- Overload sensor of a 40 A breaker: the line current heats it and its free end pulls a trip link. It must hold at 45 A and trip at 58 A.
- Datum: the rear end of the copper bracket that carries it. Distances run forward from there.
- Bracket: 8.2 mm wide, with about 4 mm of flat for the joint. Current enters here.
- Arc runner: joined to the opposite face, 2.3 to 4.7 mm forward.
- Braid: 6.5 mm², joined on at 22 mm. Current leaves here.
- Trip link: a 1 mm wire across the bracket's side of the strip, at 34.3 mm. It has 0.3 mm of slack, then needs 1.1 mm at about 2.5 N.
- Room: housing ribs 8.2 mm apart at 12.3 to 14.7 mm. On the link's side, other ribs stand 1.2 mm away from 12.3 to 19 mm.
- 300,000 a year.

With the current flowing through the strip itself, no heater is needed. I blank a plain rectangle from clad strip, with the side that expands more facing away from the link, so that heat bends the free end toward the link.

- **Section:** 7 x 0.8 mm, or 5.6 mm². 40 A makes 7.1 A/mm², enough to warm it. The 7 mm width leaves 0.6 mm to the ribs on each side.
- **Length:** 35.5 mm. The first 5 mm are for the welds to bracket and runner, and the end reaches 0.7 mm beyond the link.
- **Stiffness:** 29.3 mm from root to link gives 3EI/L³ = 3 x 170,000 x 0.30 / 29.3³, about 6 N/mm. The link's 2.5 N therefore costs 0.4 mm.
- **Trip point:** 0.3 mm of slack, 1.1 mm to unlatch and 0.4 mm of flexing make 1.8 mm. I estimate 1.35 mm of bend at 45 A and 2.2 mm at 58 A, so the trip falls between them. This is to be tested.

The model, in CadQuery:

```python
"""Bimetal."""

import cadquery as cq

BIMETAL_T = 0.8
BIMETAL_W = 7
BIMETAL_D = (0, 35.5)

result = (
    cq.Workplane("XY")
    .box(BIMETAL_D[1] - BIMETAL_D[0], BIMETAL_W, BIMETAL_T, centered=(False, True, False))
    .translate((BIMETAL_D[0], 0, 0))
    .edges("|Z")
    .fillet(0.5)
)
```
